- Purpose: a shielded room under the lid of a round case, where the 48 V, 6 A supply is filtered.
- Datum: the lid's bare metal underside, z down; x and y from the case's axis.
- Lid: M2.5 threads at (13.5, −24) and (20.5, 24). The supply lead comes through it at (18.5, 0).
- Filter board: 24 × 35 × 1.2 mm, centred on (17.5, 0), with M2.5 × 4 screws at (8.5, −14.5) and (26.5, 14.5). Soldered wire ends under it need 2 mm of free space.
- Three feedthrough capacitors with M3 threads 3 mm long point toward −x, at y = 1, 7 and 13 and z = 4.
- Case bore: 76 mm. A neighbouring board's edge lies at x = 1.5, from z = 9.3 to 10.9. Below, parts begin at z = 15; beside, a plug at y = 22.5.
- The lid must close the room electrically, up to 18 GHz.
- Yearly need: 40.

The pocket must touch the lid with bare, conducting metal all round its rim. Brass does so without a coating, and it cuts cleanly. At 40 a year I mill it from solid: the outside from below, the room from above. There are then no seams except at the lid, where two screws press the rim on; how well that joint closes at 18 GHz is to be tested.

The body is 30 × 40 × 13 mm. Its walls are 2 mm and its floor 1.5 mm thick. Only the wall toward −x is 3 mm, to hold the capacitors' full thread. The outer corners have a 5.5 mm radius, which leaves 2.3 mm to the round case; sharp ones would leave 0.3 mm.

The board lies on ledges in two opposite corners, 2.5 mm above the floor, so its wire ends hang free. The board's screws get 4 mm of metal there, ledge and floor together. Two ears, 2.5 mm thick and flush with the rim, take the screws to the lid.

The model, in CadQuery:

```python
"""Filter pocket. Here z runs up from the floor's outer face to the lid's underside at z = 13, so the brief's z is 13 minus this one; x and y are the brief's."""

import cadquery as cq

CLEAR = {2.5: 2.9, 3: 3.4, 4: 4.5, 5: 5.5, 6: 6.6}  # clearance holes, ISO 273 medium
POCKET = (2, 32, -20, 20)  # x from, to; y from, to
POCKET_H, POCKET_FLOOR, POCKET_WALL, POCKET_FRONT, POCKET_R, LEDGE_H, LEDGE_W = 13, 1.5, 2, 3, 5.5, 2.5, 7.5
POCKET_EARS, EAR_R, EAR_T = ((13.5, -24), (20.5, 24)), 3.5, 2.5
FILTER_SCREWS = ((8.5, -14.5), (26.5, 14.5))
FEED_Y = (7, 13)
START_Y = 1
FEED_Z = 9


def flat_block(points, z, r, height):
    """An upright block with its corners rounded, from z up."""
    return cq.Workplane(origin=(0, 0, z)).polyline(points).close().extrude(height).edges("|Z").fillet(r)


def box_block(x0, x1, y0, y1, r, z, height):
    return flat_block([(x0, y0), (x1, y0), (x1, y1), (x0, y1)], z, r, height)


POCKET_ROOM = (POCKET[0] + POCKET_FRONT, POCKET[1] - POCKET_WALL, POCKET[2] + POCKET_WALL, POCKET[3] - POCKET_WALL)
POCKET_ROOM_R = POCKET_R - POCKET_WALL
FEED_PLACES = [(y, FEED_Z) for y in (*FEED_Y, START_Y)]


def at_ear_root(edge):
    """Whether an upright edge is where an ear's side meets the pocket's wall."""
    c = edge.Center()
    return any(
        abs(abs(c.x - x) - EAR_R) < 1e-3 and abs(c.y - wall) < 1e-3
        for (x, _), wall in zip(POCKET_EARS, POCKET[2:])
    )


def pocket_rim():
    z = POCKET_H - EAR_T
    rim = box_block(*POCKET, POCKET_R, z, EAR_T)
    for x, y in POCKET_EARS:
        ear = cq.Workplane(origin=(x, y / 2, z)).slot2D(abs(y) + 2 * EAR_R, 2 * EAR_R, 90).extrude(EAR_T)
        rim = rim.union(ear)
    return rim.edges("|Z").filter(at_ear_root).fillet(2.1)


def pocket_well(z, height):
    """All the room but a ledge at each screw, where the board has no copper."""
    x0, x1, y0, y1 = POCKET_ROOM
    points = [
        (x0 + LEDGE_W, y0),
        (x1, y0),
        (x1, y1 - LEDGE_W),
        (x1 - LEDGE_W, y1 - LEDGE_W),
        (x1 - LEDGE_W, y1),
        (x0, y1),
        (x0, y0 + LEDGE_W),
        (x0 + LEDGE_W, y0 + LEDGE_W),
    ]
    return flat_block(points, z, POCKET_ROOM_R, height)


ear_holes = (
    cq.Workplane(origin=(0, 0, POCKET_H))
    .pushPoints(POCKET_EARS)
    .circle(CLEAR[2.5] / 2)
    .extrude(-EAR_T)
)
screw_holes = (
    cq.Workplane(origin=(0, 0, POCKET_FLOOR + LEDGE_H))
    .pushPoints(FILTER_SCREWS)
    .circle(2.5 / 2)
    .extrude(-(POCKET_FLOOR + LEDGE_H))
)
feed_holes = (
    cq.Workplane("YZ", origin=(POCKET[0], 0, 0))
    .pushPoints(FEED_PLACES)
    .circle(3 / 2)
    .extrude(POCKET_FRONT)
)

result = (
    box_block(*POCKET, POCKET_R, 0, POCKET_H)
    .union(pocket_rim())
    .cut(box_block(*POCKET_ROOM, POCKET_ROOM_R, POCKET_FLOOR + LEDGE_H, POCKET_H))
    .cut(pocket_well(POCKET_FLOOR, LEDGE_H))
    .cut(ear_holes)
    .cut(screw_holes)
    .cut(feed_holes)
)
```
